A worm gearbox in a robot's waist leans the torso sideways. It needs a rear lid that closes it and carries the wheel's second bearing.

Take the wheel's middle as datum, with y along its axis to the rear and z up.
- The housing ends at y = 18 in a round face of 104 mm diameter, with an 86 mm bore. It has pilots for four 3.5 mm thread-forming screws at x = ±33.5, z = ±33.
- The wheel's teeth end at y = 8.
- Bearing 6808 (40 × 52 × 7) sits at y = 24 to 31.
- The wheel's 40 mm hub runs on to y = 39, where it carries a torso plate that turns with it.
- A worm of 24 mm diameter lies along x at z = −50, y = 0.
- Waist posts limit the radius to 57 mm.

The bearing loads the lid with up to 550 N radially. Dry room, grease inside. Quantity: 2 a year.

The lid has to hold a bearing in line with one in the housing, and let the hub out. I make it in PA12, sintered in powder: two a year pay for no tool, and the stepped shape needs no supports.

A spigot of 85.8 mm enters the 86 mm bore and centres the lid, so the screws only clamp. It ends at y = 9.5, 1.5 mm clear of the teeth, and is relieved where the worm's tunnel passes.

The bearing seat is 51.96 mm, a light push fit that can be taken apart again. At 550 N its pressure is 550 / (52 × 7) = 1.5 MPa. Behind it a 48 mm opening leaves a 2 mm ledge, which touches only the outer ring and clears the hub by 4 mm. The boss round the seat is 62 mm, so its wall is 5 mm. It ends at y = 38.5, half a millimetre short of the turning plate. The flange is 104 mm across and 5 mm thick.

CAD program (build123d, mm):

```python
"""Roll lid."""

import math
from collections import namedtuple
from build123d import *

X, Y, Z, O = Vector(1, 0, 0), Vector(0, 1, 0), Vector(0, 0, 1), Vector(0, 0, 0)
ADD = Mode.ADD
CUT = Mode.SUBTRACT
FAR = 400  # a cut that runs right through
SLIP = 0.2  # play of a printed spigot
TIGHT = 0.04  # a bearing is a light push fit in its printed seat and on its printed hub, and can be pushed out again
LEAD_IN = 0.5
PILOT = {2.2: 1.8, 2.9: 2.3, 3.5: 2.8, 4.2: 3.3}  # thread-forming screws in nylon
CLEAR = {2.2: 2.6, 2.9: 3.4, 3.5: 4, 4.2: 4.8, 3: 3.4, 4: 4.5, 5: 5.5, 6: 6.6, 8: 9}
Bearing = namedtuple("Bearing", "bore outer wide")
B6808 = Bearing(40, 52, 7)
POT = 13
POT_DEEP = 5
POT_SHAFT = 4
POT_SCREW = 9.5


def frame(origin=O, z=Z, x=None):
    return Plane(origin=origin, z_dir=z) if x is None else Plane(origin=origin, x_dir=x, z_dir=z)


def both(v):
    return (-v, v)


def rounds(d, way, span, spots=(O,), mode=ADD):
    """A cylinder at each spot; span is measured from the spot along way."""
    with Locations(*[frame(Vector(p) + way * (sum(span) / 2), way).location for p in spots]):
        Cylinder(d / 2, abs(span[1] - span[0]), mode=mode)


def holes(d, way, span, spots=(O,)):
    rounds(d, way, span, spots, CUT)


def turned(profile, way=Z, spots=(O,), mode=ADD):
    """A profile of (radius, height) revolved about way, at each spot."""
    with BuildPart() as form:
        with BuildSketch(Plane.XZ):
            Polygon(*profile, align=None)
        revolve(axis=Axis.Z)
    with Locations(*[frame(p, way).location for p in spots]):
        add(form.part, mode=mode)


def seat(d, way, span, spots=(O,)):
    """A bore from span[0] to its mouth at span[1], with a lead-in."""
    (a, b), r, c = span, d / 2, math.copysign(LEAD_IN, span[1] - span[0])
    turned([(0, a), (r, a), (r, b - c), (r + LEAD_IN, b), (0, b)], way, spots, CUT)


def stub(d, way, span, spots=(O,)):
    """A shaft from span[0] to its chamfered end at span[1]."""
    (a, b), r, c = span, d / 2, math.copysign(LEAD_IN, span[1] - span[0])
    turned([(0, a), (r, a), (r, b - c), (r - LEAD_IN, b), (0, b)], way, spots)


def outline(points):
    """A polygon for the open sketch; a third number rounds that corner."""
    with BuildSketch() as shape:
        Polygon(*[p[:2] for p in points], align=None)
        for r in {p[2] for p in points if len(p) > 2}:
            fillet([v for v in shape.vertices() if any(len(p) > 2 and p[2] == r and math.dist(p[:2], (v.X, v.Y)) < 1e-6 for p in points)], r)
    return shape.sketch


def prism(axis, points, span, mode=ADD, on=Plane.XY):
    """An outline extruded over span along "x" (points are y, z), "y" (x, z) or "z" (x, y)."""
    plane = {"x": Plane.YZ.offset(min(span)), "y": Plane.XZ.offset(-max(span)), "z": Plane.XY.offset(min(span))}[axis]
    plane = Plane(on.location * plane.location)
    extrude(plane * outline(points), abs(span[1] - span[0]), dir=plane.z_dir, mode=mode)


def box_outline(us, vs, r):
    return [(us[0], vs[0], r), (us[1], vs[0], r), (us[1], vs[1], r), (us[0], vs[1], r)]


def pot_screws(on):
    return [on.from_local_coords((x, 0, -POT_DEEP)) for x in both(POT_SCREW)]


def pot_seat(on):
    """A square pocket for a potentiometer whose face lies at on, with the pilots of the two screws that trap it."""
    prism("z", box_outline(both(POT / 2 + 0.1), both(POT / 2 + 0.1), 2), (-POT_DEEP - 1, 0), CUT, on)
    holes(POT_SHAFT + 2, on.z_dir, (0, 3), [on.origin])
    holes(PILOT[2.9], on.z_dir, (-1, 8), pot_screws(on))


MODULE = 2
WORM_PD = 20
WORM_BORE = 25.4
SPLIT = 18  # a lid's face, from the wheel's middle
Stage = namedtuple("Stage", "teeth half out to_worm to_servo mount bearing near floor far lid hexagon deep screw_r")
ROLL = Stage(40, 8, -Y, -Z, (X, -X), 64, B6808, 24, 38.5, 24, 38.5, 32, 4, 11)


def centres(st):
    return (MODULE * st.teeth + WORM_PD) / 2


def chamber(st):
    return MODULE * (st.teeth + 3)


def pot_frame(st):
    return frame(st.out * (POT_DEEP - st.lid), st.out, st.to_worm)


def lid_plug(st, pot=True):
    """A lid's spigot, which carries the second bearing, and the seat of the joint's potentiometer."""
    b, face = st.bearing, st.half + 1.5
    stub(chamber(st) - SLIP, -st.out, (SPLIT, face))
    holes(WORM_BORE, st.to_servo[0], both(FAR), [st.to_worm * centres(st)])
    seat(b.outer - TIGHT, -st.out, (st.far + b.wide, face))
    holes(b.outer - 4, -st.out, (0, st.far + b.wide + 1 if pot else FAR))
    if pot:
        pot_seat(pot_frame(st))


ROLL_LID_SCREWS = [Vector(x, 23, z) for x in both(33.5) for z in both(33)]

with BuildPart() as lid:
    turned([(0, SPLIT), (52, SPLIT), (52, 23), (31, 23), (31, ROLL.lid), (0, ROLL.lid)], Y)
    lid_plug(ROLL, pot=False)
    holes(CLEAR[3.5], -Y, (0, 5), ROLL_LID_SCREWS)

result = lid.part
```
